- Drawer for four AAA cells (10.5 × 44.5 mm at most) in a child's robot; 6 V in series. See-through orange.
- Datum: middle of the lid's upper rear edge; y forward, z up.
- Bay: rails 14.2 mm apart above and below; side rails at x = ±28.8, z = -11.3. Inserted upside down, it must stop well short.
- Two body springs press backward at x = ±18.9, z = -7.2. Their seats begin at y = 55.4; unpressed, the springs reach back to y = 50.4. Between the seats, within x = ±14.4, there is room ahead.
- Latch hook: faces forward at y = 7, top at z = -14.3. The latch's own upper face lies at z = -15.8.
- Lid: 1.5 mm thick, two hooks behind the rear wall at x = ±7.2 to 9.5, z = -5.3; M2.5 screw at y = 62.
- Holds four single contact strips (10 × 10.2 mm), two double ones (22.6 × 10.2 mm) and a 7 mm fuse disc. The plus buttons reach 1.9 mm from the strips' backs. A reversed cell must not touch a plus contact.
- A finger draws it out from behind. Survives falls. 150,000 a year.

Cells must stay inside after a fall, and the box must be see-through: injection-moulded polycarbonate, 1.5 mm thick. It is an open tub, 57.4 mm wide and 12.3 high without its lid, drawn downward off its core.

The cells lie side by side at 12.6 mm pitch. Ribs form the contacts' slots, and those before the plus buttons stand 0.4 mm proud of them: a cell's pip reaches the button, a flat end doesn't. At the front and the rear, a rib stands on each side of every cell: AAA cells may be as thin as 9.5 mm, and one under 9.8 mm could lie clear of a single rib and, reversed, touch the button. The rear ribs at x = ±12.6 are 4.4 mm wide and 8 mm high, from y = 4.45 to 5.7. The double contacts' strips pass behind these two, so no web can tie them to the rear wall; the low ribs between the cells run back to them instead, and brace them against a cell's blow in a fall. Windows of 6.6 mm in the front wall let the body's springs press on the two end contacts, so the box needs no lead.

The free room ahead becomes a closed nose for the fuse and the screw's insert. Two small lugs on the rear wall take the lid's hooks.

A rib along each side stands 2 mm out, just under the rim. The right way up it passes above the side rails; upside down it runs into them. Underneath, a sloped catch rides over the latch. The finger's recess is 1.9 mm deep and has its own wall behind, so nothing can be poked in.

CAD program (CadQuery, mm):

```python
"""Battery box."""

import math
import cadquery as cq

DRAFT = 0.7  # degrees, for pads and rods that are given no other draft
PLAY = 0.2  # running clearance between mouldings
BOX_X, BOX_L, BOX_H, BOX_WALL = 28.7, 55, 13.8, 1.5
ARCH, ARCH_R, ARCH_DEPTH, ARCH_WALL = [(16, -BOX_H - 1), (10, -BOX_H + 4.4)], 8, 1.9, 1.3  # the finger's recess, closed behind
NOSE_X, NOSE_Y = 9.5, 67.8  # the closed room for the fuse and the lid's screw
KEY_OUT, KEY_FROM = 2, 26  # a rib along each side of the rim: upside down, it meets the side rails
CELL_PITCH = 12.6
CONTACT_H = 10.2
CONTACT_Z = BOX_WALL - BOX_H + CONTACT_H / 2
CONTACT_REAR, CONTACT_FRONT = ARCH_DEPTH + ARCH_WALL + PLAY, BOX_L - BOX_WALL - PLAY  # the contacts' backs
CONTACT_GAP = 1.05
CONTACT_RIB = 2.3
TERMINAL_WINDOW = 6.6  # through it a spring of the body presses on the back of each end contact
LID_SCREW_Y, LID_SCREW_Z, LID_BOSS_Z = 62, -2.1, -3.3
LID_SCREW_L = 8
LID_SCREW_THREAD = 3.1
INSERT_D, INSERT_L, INSERT_Z = 3.5, 4, LID_SCREW_Z - LID_SCREW_L + LID_SCREW_THREAD  # M2.5 heat-set insert
WASHER = (1.7, 4.5, 0.5)  # it grips the screw's waist over the thread, and stops under the lid: bore, outside, thickness
LID_LEG, LID_HOOK_Z, LID_SLIDE = (7.2, 9.5), -5.3, 1  # the clip's legs hook under two lugs as the lid slides forward
LATCH_Z = -15.8
CATCH_Y = 7


def pad(x0, x1, y0, y1, start, end, draft=DRAFT):
    """A rectangle drawn from start to end, narrowing by the draft (widening, if that is negative)."""
    width, length = abs(x1 - x0), abs(y1 - y0)
    narrowing = 2 * abs(end - start) * math.tan(math.radians(draft))
    return (
        cq.Workplane("XY", origin=((x0 + x1) / 2, (y0 + y1) / 2, start))
        .rect(width, length)
        .workplane(offset=end - start)
        .rect(width - narrowing, length - narrowing)
        .loft(ruled=True)
    )


def turned(profile):
    """A profile of (radius, height) turned about the lid screw's axis."""
    return cq.Workplane("XZ", origin=(0, LID_SCREW_Y, 0)).polyline(profile).close().revolve(360, (0, 0), (0, 1))


CELLS_X = [(k - 1.5) * CELL_PITCH for k in range(4)]
BOX_FLOOR = BOX_WALL - BOX_H


def box_plan(z, grow):
    """The box's outline at height z, grown outward."""
    x, y0, y1 = BOX_X + grow, -grow, BOX_L + grow
    nose_x, nose_y = NOSE_X + grow, NOSE_Y + grow
    r, neck, tip = 2 + grow, 1 - grow, 5 + grow
    return (
        cq.Workplane("XY", origin=(0, 0, z))
        .moveTo(r - x, y0)
        .lineTo(x - r, y0).tangentArcPoint((r, r))
        .lineTo(x, y1 - r).tangentArcPoint((-r, r))
        .lineTo(nose_x + neck, y1).tangentArcPoint((-neck, neck))
        .lineTo(nose_x, nose_y - tip).tangentArcPoint((-tip, tip))
        .lineTo(tip - nose_x, nose_y).tangentArcPoint((-tip, -tip))
        .lineTo(-nose_x, y1 + neck).tangentArcPoint((-neck, -neck))
        .lineTo(r - x, y1).tangentArcPoint((-r, -r))
        .lineTo(-x, y0 + r).tangentArcPoint((r, -r))
        .close()
        .val()
    )


def box_form(inset=0.0):
    """From the rim down."""
    narrowing = (BOX_H - BOX_WALL) * math.tan(math.radians(1))
    rim = box_plan(inset - BOX_WALL, -inset)
    foot = box_plan(inset - BOX_H, -inset - narrowing)
    form = cq.Workplane(obj=cq.Solid.makeLoft([rim, foot], True))
    if inset < 1.2:
        form = form.faces("<Z").edges().fillet(1.2 - inset)
    return form


def finger_arch(grow=0.0):
    arch = cq.Workplane("XZ", origin=(0, 6, 0)).polyline([*ARCH, *((-x, z) for x, z in reversed(ARCH))]).close()
    if grow:
        arch = arch.offset2D(grow, "intersection")
    arch = arch.extrude(9).edges("|Y and >Z").fillet(ARCH_R + grow)
    return arch.intersect(pad(-25, 25, -5, ARCH_DEPTH + grow, -BOX_H - 3, 0))


def rib(x, half, y0, y1, high=8):
    return pad(x - half, x + half, y0, y1, BOX_FLOOR - 0.5, BOX_FLOOR + high, draft=0.55)


box = box_form()

key_x, key_y, key_h = KEY_OUT + 1, BOX_L - 2 - KEY_FROM, 1.7
key_draft = key_h * math.tan(math.radians(DRAFT))
key_top = cq.Sketch().rect(key_x, key_y).vertices().fillet(0.6)
key_foot = cq.Sketch().rect(key_x - 2 * key_draft, key_y - 2 * key_draft).vertices().fillet(0.6 - key_draft)
for side in (-1, 1):
    box = box.union(
        cq.Workplane("XY", origin=(side * (BOX_X - 1 + key_x / 2), KEY_FROM + key_y / 2, -BOX_WALL))
        .placeSketch(key_top, key_foot.moved(cq.Location(cq.Vector(0, 0, -key_h))))
        .loft(ruled=True)
    )

box = box.cut(box_form(BOX_WALL))
box = box.union(finger_arch(ARCH_WALL).intersect(box_form(BOX_WALL / 2)))
box = box.union(rib(0, NOSE_X, BOX_L - BOX_WALL - 0.15, BOX_L - 0.15, BOX_H - 2 * BOX_WALL))  # parts the nose from the cells

for k in range(-2, 3):  # ribs between the cells, and slots for the contacts
    x = k * CELL_PITCH
    box = box.union(rib(x, 0.65, CONTACT_REAR + (CONTACT_RIB - 0.5 if k % 2 else 8), CONTACT_FRONT - 8, 5))  # the longer ones brace a rear stop
    box = box.union(rib(x, 2.2, CONTACT_FRONT - CONTACT_RIB, CONTACT_FRONT - CONTACT_GAP))
    box = box.union(rib(x, 1.2, CONTACT_FRONT - 1.5, CONTACT_FRONT + 0.8))
    box = box.union(rib(x, 2.2, CONTACT_REAR + CONTACT_GAP, CONTACT_REAR + CONTACT_RIB))
    if k % 2 == 0:  # at the others a double contact's strip passes
        box = box.union(rib(x, 1.2, BOX_WALL - 0.5, CONTACT_REAR + 1.5))
for x in CELLS_X:
    box = box.union(rib(x, 0.75, BOX_WALL - 0.5, CONTACT_REAR - 0.1))  # back the rear contacts

# the boss for the lid's screw
boss_foot = BOX_FLOOR - 0.5
boss_r = 7.2 / 2
boss_foot_r = boss_r + (LID_BOSS_Z - boss_foot) * math.tan(math.radians(DRAFT))
box = box.union(turned([(0, boss_foot), (boss_foot_r, boss_foot), (boss_r, LID_BOSS_Z), (0, LID_BOSS_Z)]))
box = box.union(rib(0, 2, LID_SCREW_Y, NOSE_Y - 0.8, LID_BOSS_Z - BOX_FLOOR - 1))
box = box.cut(
    turned([
        (0, INSERT_Z - INSERT_L - 1),
        (INSERT_D / 2, INSERT_Z - INSERT_L - 1),
        (INSERT_D / 2, INSERT_Z),
        (WASHER[1] / 2 + 0.15, INSERT_Z),
        (WASHER[1] / 2 + 0.25, 0),
        (0, 0),
    ])
)

box = box.cut(finger_arch())

# in the front wall: a window behind each end contact, and a way for the tags of the middle two
sizes = [(TERMINAL_WINDOW / 2, CONTACT_Z - TERMINAL_WINDOW / 2), (1.6, -BOX_WALL - 1.2)]
for x, (half, foot) in zip(CELLS_X, sizes + sizes[::-1]):
    box = box.cut(pad(x - half, x + half, CONTACT_FRONT - 0.5, BOX_L + 0.8, foot, 0, draft=-DRAFT))

# the latch's catch
box = box.union(
    cq.Workplane("YZ")
    .polyline([(CATCH_Y, -BOX_H + 0.5), (CATCH_Y, LATCH_Z + PLAY), (CATCH_Y + 1, LATCH_Z + PLAY), (CATCH_Y + 5, -BOX_H + 0.5)])
    .close()
    .extrude(6, both=True)
)

# lugs for the lid's hooks
for side in (-1, 1):
    box = box.union(
        pad(side * (LID_LEG[0] + 0.05), side * (LID_LEG[1] - 0.05), 0.15 - LID_SLIDE, 0.95, -BOX_WALL, LID_HOOK_Z + 0.1, draft=1)
    )

result = box
```
